Needed: front, floor and rear of an electronics box on a drone. Lid and side panels are separate.

- Datum: middle of the lower front edge; x across, y back, z up.
- Side panels, 144 x 48 mm and 116 mm apart, take M3 screws at (y, z) 5,5; 5,43; 139,5; 139,43; 65,5.
- Front hatch, 68 x 46 mm: M2.5 screws at x ±30.5, z 5 and 43. A hand tool needs 50 x 25 mm of opening.
- Frame below: M4 screws at x ±46, y 26 and 130.
- Board standoffs press into 4.2 mm holes at (x, y) -19,13.5; -19,55.5; 35,13.5; 53,55.5; ±46,76; ±46,114.
- Sockets that mustn't turn: rear wall, M15 (flats 13.5) at x -16 and M9 (flats 8.2) at x 34, both z 28; floor, M12 (flats 10.5) at x -30 and 10, y 126.
- Rain that enters must leave.
- 300 a year; tools up to 5,000 dollars.

All five panel screws run along x, so one constant section can hold them. That suits an extrusion in 6063-T6: a channel 144 x 48 mm with 2 mm walls and five screw ports. A folded sheet would need a nut or a welded block at each of those points. Each port is open along a 1.3 mm slit, so the die needs no core.

The shell is sawn at 116 mm, and the ports are tapped M3, 8 mm deep, at both ends. The hatch screws enter the front ports from the side, which gives them more thread than a 2 mm wall.

Milling adds the rest: a 52 x 28 mm hatch opening, holes for frame screws and standoffs, and socket holes with two flats and 0.2 mm of play. Four 3 mm drains at x ±52, y 45 and 100 lie on both sides of the middle port, which would otherwise dam the floor. The shell is then anodised.

CAD program (build123d, mm):

```python
"""Box shell."""

import math
from build123d import *

PROFILE = 20
HALF = PROFILE / 2
FRAME_DEPTH = 160
FRONT_Y = HALF
REAR_Y = FRAME_DEPTH - HALF
M4_CLEAR = 4.5
BOX_ORIGIN = (-188.5, 2)
SHELL_L, BOX_D, BOX_H, WALL = 116, 144, 48, 2
BOSS_IN, BOSS_R, BOSS_SLIT, BOSS_THREAD, MID_Y = 5, 3.25, 1.3, 8, 65  # screw ports of the extrusion
FOOT_X = 46
FOOT_PITCH = 18
HATCH_PITCH = (61, 38)
HATCH_OPENING = (52, 28)
DRAINS, DRAIN_D = [(x, y) for x in (-52, 52) for y in (45, 100)], 3  # on both sides of the floor's rib
STANDOFF_D = 4.2
CONTROL_AT = (17, 34.5)
POWER_AT = (0, 95)
POWER_SIZE = (100, 46)
BOARD_HOLE_IN = 4
CONTROL_HOLES = [(-36, -21), (-36, 21), (18, -21), (36, 21)]
POWER_HOLES = [(x * (POWER_SIZE[0] / 2 - BOARD_HOLE_IN), y * (POWER_SIZE[1] / 2 - BOARD_HOLE_IN)) for x in (-1, 1) for y in (-1, 1)]
INLET_AT, DATA_AT = (-16, 28), (34, 28)  # in the rear wall
OUTLETS_AT = [(-30, 126), (10, 126)]  # in the floor
SOCKET = dict(thread=12, pitch=1, flange=14, rim=1.5, length=9, body=19.5, flats=10.5, mouth=9, nut=14)  # push-pull size 1B
DATA = dict(thread=9, pitch=0.6, flange=10, rim=1.2, length=10, body=18, flats=8.2, mouth=7, nut=11)  # push-pull size 0B
INLET = dict(thread=15, pitch=1, flange=18, rim=1.8, length=12, body=23, flats=13.5, mouth=12, nut=17)  # push-pull size 2B
SOCKET_PLAY = 0.2
UP = (Align.CENTER, Align.CENTER, Align.MIN)


def outline(points):
    """A face through corners (x, y) or (x, y, radius)."""
    if sum(a[0] * b[1] - a[1] * b[0] for a, b in zip(points, points[1:] + points[:1])) < 0:
        points = points[::-1]
    face = Face(Wire.make_polygon([p[:2] for p in points]))
    for p in points:
        if len(p) > 2 and p[2]:
            face = face.fillet_2d(p[2], [face.vertices().sort_by_distance(p[:2])[0]])
    return face


def grid(pitch):
    return [(x * pitch[0] / 2, y * pitch[1] / 2) for x in (-1, 1) for y in (-1, 1)]


def place(origin, z, x=None):
    return Plane(origin, x_dir=x, z_dir=z).location


def bore(origin, way, d, depth, point=False):
    """A round hole from origin along way, flat at the bottom or with a drill's point."""
    with Locations(place(origin, way)):
        Cylinder(d / 2, depth, align=UP, mode=Mode.SUBTRACT)
        if point:
            with Locations((0, 0, depth)):
                Cone(d / 2, 0, d / 2 / math.tan(math.radians(70)), align=UP, mode=Mode.SUBTRACT)


TAP_DRILL = {2: 1.6, 2.5: 2.05, 3: 2.5, 4: 3.3, 5: 4.2, 6: 5}
BOSSES = [(BOSS_IN, BOSS_IN, 45), (BOSS_IN, BOX_H - BOSS_IN, -45), (BOX_D - BOSS_IN, BOSS_IN, 135), (BOX_D - BOSS_IN, BOX_H - BOSS_IN, 225), (MID_Y, BOSS_IN, 90)]  # y, z, way of the slit
HATCH_SCREWS = [(x, z + BOX_H / 2) for x, z in grid(HATCH_PITCH)]
FOOT_SCREWS = [(x, y - BOX_ORIGIN[1]) for x in (-FOOT_X, FOOT_X) for y in (FRONT_Y + FOOT_PITCH, REAR_Y - FOOT_PITCH)]
CONTROL_POSTS = [(CONTROL_AT[0] + x, CONTROL_AT[1] + y) for x, y in CONTROL_HOLES]
POWER_POSTS = [(POWER_AT[0] + x, POWER_AT[1] + y) for x, y in POWER_HOLES]


def shell_section():
    """The extrusion: a channel with five open screw ports."""
    with BuildSketch() as section:
        add(outline([(0, BOX_H), (0, 0, 1), (BOX_D, 0, 1), (BOX_D, BOX_H), (BOX_D - WALL, BOX_H), (BOX_D - WALL, WALL), (WALL, WALL), (WALL, BOX_H)]))
        for y, z, way in BOSSES:
            with Locations((y, z)):
                Circle(BOSS_R)
                if z == BOSS_IN and y != MID_Y:
                    Rectangle(BOSS_R, BOSS_R, rotation=way + 135, align=(Align.MIN, Align.MIN))
                Circle(TAP_DRILL[3] / 2, mode=Mode.SUBTRACT)
                Rectangle(BOSS_R + 0.2, BOSS_SLIT, rotation=way, align=(Align.MIN, Align.CENTER), mode=Mode.SUBTRACT)
    return section.sketch


def socket_section(size, play=0):
    """A panel socket's thread, with the two flats that keep it from turning."""
    with BuildSketch() as section:
        Circle((size["thread"] + play) / 2)
        Rectangle(size["flats"] + play, size["flange"], mode=Mode.INTERSECT)
    return section.sketch


with BuildPart() as shell:
    extrude(Plane.YZ * shell_section(), SHELL_L / 2, both=True)
    for side in (-1, 1):
        for y, z, _ in BOSSES:
            bore((side * SHELL_L / 2, y, z), (-side, 0, 0), 3, BOSS_THREAD)
    with BuildSketch(Plane.XZ):
        with Locations((0, BOX_H / 2)):
            RectangleRounded(*HATCH_OPENING, 4)
    extrude(amount=-WALL, mode=Mode.SUBTRACT)
    for x, z in HATCH_SCREWS:
        bore((x, 0, z), (0, 1, 0), 2.5, BOSS_IN + BOSS_R + 1)
    for (x, z), socket in ((INLET_AT, INLET), (DATA_AT, DATA)):
        extrude(place((x, BOX_D, z), (0, -1, 0), (1, 0, 0)) * socket_section(socket, SOCKET_PLAY), WALL, mode=Mode.SUBTRACT)
    for at in OUTLETS_AT:
        extrude(Pos(*at) * socket_section(SOCKET, SOCKET_PLAY), WALL, mode=Mode.SUBTRACT)
    for at, d in [*((p, M4_CLEAR) for p in FOOT_SCREWS), *((p, STANDOFF_D) for p in CONTROL_POSTS + POWER_POSTS), *((p, DRAIN_D) for p in DRAINS)]:
        bore((*at, 0), (0, 0, 1), d, WALL)

result = shell.part
```
